The pointer of a dial gauge turns once for each millimetre measured, driven through this small gear on its arbor. A brass wheel drives it from 8.1 mm away: 42 teeth, module 0.3, 20°, cut 0.4 module under standard, 0.5 mm thick, with its rear face 0.9 mm behind the gear plate. The arbor offers a 1.22 mm seat and a shoulder 1.35 mm behind that plate, and can shift 0.1 mm endways in either direction. Torque in measuring is below 0.25 N mm, with a jolt whenever the gauge's plunger is let go, and 30,000 are needed a year; no hob finer than module 0.3 is available.

Centres of 8.1 mm at module 0.3 make 54 teeth for the pair, so the wheel's 42 leave 12 for this gear. At 20° a standard 12-tooth gear would be undercut, so its teeth are shifted out by 0.4 module. That matches the undersized wheel and keeps the centres at 8.1 mm. The outside diameter is 4.4 mm.

It is turned from 303 stainless bar, reamed, and hobbed on its bore so that the teeth run true to it. The bore is 1.2 mm, which gives 0.02 mm of interference on the seat. About 0.9 mm of metal is left between bore and tooth roots.

The gear is 1.2 mm long. From the shoulder it reaches to 0.15 mm from the plate, more than the 0.1 mm end shift, and it overlaps the 0.5 mm wheel on both sides.

The part in CadQuery (millimetres):

```python
"""Centre gear. z = 0 is its face on the arbor's shoulder, 1.35 mm behind the gear plate; +z points to the plate."""

from math import acos, cos, degrees, pi, radians, sin, tan
import cadquery as cq


def polar(r, angle, centre=(0, 0)):
    return centre[0] + r * cos(radians(angle)), centre[1] + r * sin(radians(angle))


MODULE, PRESSURE, BACKLASH = 0.3, 20, 0.015  # the module is that of the finest hob available
PINION = dict(teeth=12, shift=0.4, d=4.4)
GEAR_FACE = 1.2
GEAR_BORE = 1.2


def gear(teeth, shift, d):
    """The outline of an involute gear of outside diameter d, with a gap on +x."""
    pitch, alpha = MODULE * teeth / 2, radians(PRESSURE)
    base, root = pitch * cos(alpha), pitch + MODULE * (shift - 1.25)
    half = (MODULE * (pi / 2 + 2 * shift * tan(alpha)) - BACKLASH) / (2 * pitch) + tan(alpha) - alpha

    def flank(r, side, middle):
        roll = acos(min(1, base / r))
        return polar(r, middle + side * degrees(half - tan(roll) + roll))

    radii = [base + (d / 2 - base) * share for share in (0, 0.1, 0.3, 0.6, 1)]
    outline = cq.Workplane("XY")
    for n in range(teeth):
        middle = (n + 0.5) * 360 / teeth
        start = flank(root, -1, middle)
        outline = outline.lineTo(*start) if n else outline.moveTo(*start)
        outline = (
            outline.lineTo(*flank(base, -1, middle))
            .spline([flank(r, -1, middle) for r in radii[1:]], includeCurrent=True)
            .lineTo(*flank(d / 2, 1, middle))
            .spline([flank(r, 1, middle) for r in radii[-2::-1]], includeCurrent=True)
            .lineTo(*flank(root, 1, middle))
        )
    return outline.close()


# a piece apart from the arbor, which has six small teeth of its own right behind this gear: their hob needs room to run out
result = (
    gear(**PINION)
    .extrude(GEAR_FACE)
    .faces(">Z")
    .workplane(origin=(0, 0, 0))
    .hole(GEAR_BORE)
)
```
